Inside an exercise machine, a spring pushes a brake shoe up against a stop bolt, and a sheathed cable pulls it down again. This part is the fixed floor under both, between two upright steel side plates.

Positions are from the stop bolt's axis, which is vertical.
- The side plates' inner faces are 27 mm to the left and 39 mm to the right. Their rear edges are 22 mm behind.
- The stop bolt is M6. It is set once for height and locked with a nut from below.
- The spring, 14 mm outside, stands round the bolt.
- The cable's axis is 15 mm behind the bolt. The cable comes ready made, with an M6 adjuster on its sheath and a nut (10 mm across flats) above and below the floor. It must go in without being taken apart.
- The cable and spring load the floor with up to about 30 N.
- Yearly need: 20,000.

The load is small, so the fittings decide the shape. A flat plate of 3 mm mild steel, 66 mm wide, fills the space between the side plates and is welded to both, which also ties them together. It is blanked, then drilled and tapped.

The M6 thread for the stop bolt is cut straight into the plate. Three millimetres gives only three turns, but the lock nut below holds the setting.

A closed hole would mean threading the cable through, so the adjuster gets a 6.2 mm slot, open at the rear edge. It slides in sideways and its two nuts clamp the plate. Between the corner of the upper nut and the spring there remain about 2 mm.

The plate is 40 mm from front to back. Across slot and bolt hole about 20 mm of metal is left; 30 N in the middle of the 66 mm span bends that to some 17 MPa.

CAD program (OpenSCAD, mm):

```openscad
// Brake shelf. +x is forward and +y left; the stop bolt's axis is at x = 166, y = 6, and the plate's underside at z = 0.

$fn = 96;

plate = 3;
cheek = 33;
fly_rim = [-22, 10];
stop_x = 166;
wire_x = 151;
shelf_x = [144, 180];
shoe_z = (fly_rim[0] + fly_rim[1]) / 2;

back = shelf_x[0] - 4;
slot_width = 6.2;
slot_end = wire_x + slot_width / 2;
slot_r = slot_width / 2 - 0.1;
corner_r = 2;
mouth_r = 1.5;
eps = 0.01;

module outline() {
    offset(r = corner_r)
        offset(delta = -corner_r)
            translate([back, -cheek])
                square([shelf_x[1] - back, 2 * cheek]);
}

// the cable's adjuster slides in from behind
module slot() {
    hull() {
        translate([back - eps, -slot_width / 2])
            square([1, slot_width]);
        for (side = [-1, 1])
            translate([slot_end - slot_r, side * (slot_width / 2 - slot_r)])
                circle(r = slot_r);
    }
}

// rounded mouth of the slot
module mouth() {
    difference() {
        translate([back - eps, -slot_width / 2 - mouth_r])
            square([mouth_r + eps, slot_width + 2 * mouth_r]);
        for (side = [-1, 1])
            translate([back + mouth_r, side * (slot_width / 2 + mouth_r)])
                circle(r = mouth_r);
    }
}

linear_extrude(height = plate)
    difference() {
        outline();
        translate([0, -shoe_z]) {
            slot();
            mouth();
            translate([stop_x, 0])
                circle(d = 6); // tapped M6
        }
    }
```
